- Job: the left upright of a pallet stacker's mast, which guides the lifting carriage.
- Datum: its foot, its outer face (185 left of the truck's centre) and its fore-and-aft middle.
- Two carriage rollers run in it, 89 in diameter and 26 wide, 410 apart, with their centres between 80 and 2,005 above the foot. Small side rollers run up its inner side wall.
- Each roller presses fore or aft with about 13.2 kN, in opposite directions, which makes 5.4 kN·m.
- The bulkhead holds its front up to 1,145, leg beams its outside up to 335, a tie its front from 1,720 to 1,917.
- A lamp post bolts to the outer face with M8 at 935, 1,110 and 1,815, 17 ahead of the middle.
- A hood lid rests on its top end, 2,118 up, with two M6 screws 105 apart, 25 in from the outer face.
- Dry warehouse; 120 a year.

The rollers need two parallel tracks and a side wall, which a rolled mast section in S355 already has. It only has to be sawn to 2,118 mm, drilled and tapped.

The section is 120 x 45 with 15 mm walls. That leaves 90 mm between the flanges, 1 mm more than the roller, and 30 mm of flange depth for its 26 mm width.

Bending is worst above the bulkhead, where the channel stands alone. Its section modulus there is 77,600 mm³, so 5.4 kN·m gives about 70 MPa.

The 15 mm web takes the post's M8 threads at full depth. The lid's M6 holes go 14 deep into the ends of the flanges, where no roller reaches.

The part in CadQuery (millimetres):

```python
"""Left mast channel."""

import cadquery as cq

SIDES = (-1, 1)


def grid(u, v, centre=(0, 0)):
    return [(centre[0] + a * u / 2, centre[1] + b * v / 2) for a in SIDES for b in SIDES]


FRAME_Z = 30
FOOT_T = 20
MAST_Y, MAST_W, MAST_TOP = 465, 370, 2168
CHANNEL_W, CHANNEL_H, CHANNEL_T = 120, 45, 15
MAST_Z = FRAME_Z + FOOT_T
POST_Y = 448
LAMP_ZS = (1775, 1865)
POST_SCREW_ZS = (985, 1160, LAMP_ZS[1])
LID_SCREWS = grid(320, CHANNEL_W - CHANNEL_T, (0, MAST_Y))

length = MAST_TOP - MAST_Z

result = (
    cq.Workplane("XY")
    .polyline([
        (-CHANNEL_W / 2, 0),
        (CHANNEL_W / 2, 0),
        (CHANNEL_W / 2, CHANNEL_H),
        (CHANNEL_W / 2 - CHANNEL_T, CHANNEL_H),
        (CHANNEL_W / 2 - CHANNEL_T, CHANNEL_T),
        (-CHANNEL_W / 2 + CHANNEL_T, CHANNEL_T),
        (-CHANNEL_W / 2 + CHANNEL_T, CHANNEL_H),
        (-CHANNEL_W / 2, CHANNEL_H),
    ])
    .close()
    .extrude(length)
    .copyWorkplane(cq.Workplane("XZ"))
    .pushPoints([(MAST_Y - POST_Y, z - MAST_Z) for z in POST_SCREW_ZS])
    .circle(8 / 2)
    .cutBlind(-CHANNEL_T)
    .copyWorkplane(cq.Workplane("XY", origin=(0, 0, length)))
    .pushPoints([(MAST_Y - y, MAST_W / 2 - x) for x, y in LID_SCREWS if x > 0])
    .circle(6 / 2)
    .cutBlind(-14)
)
```
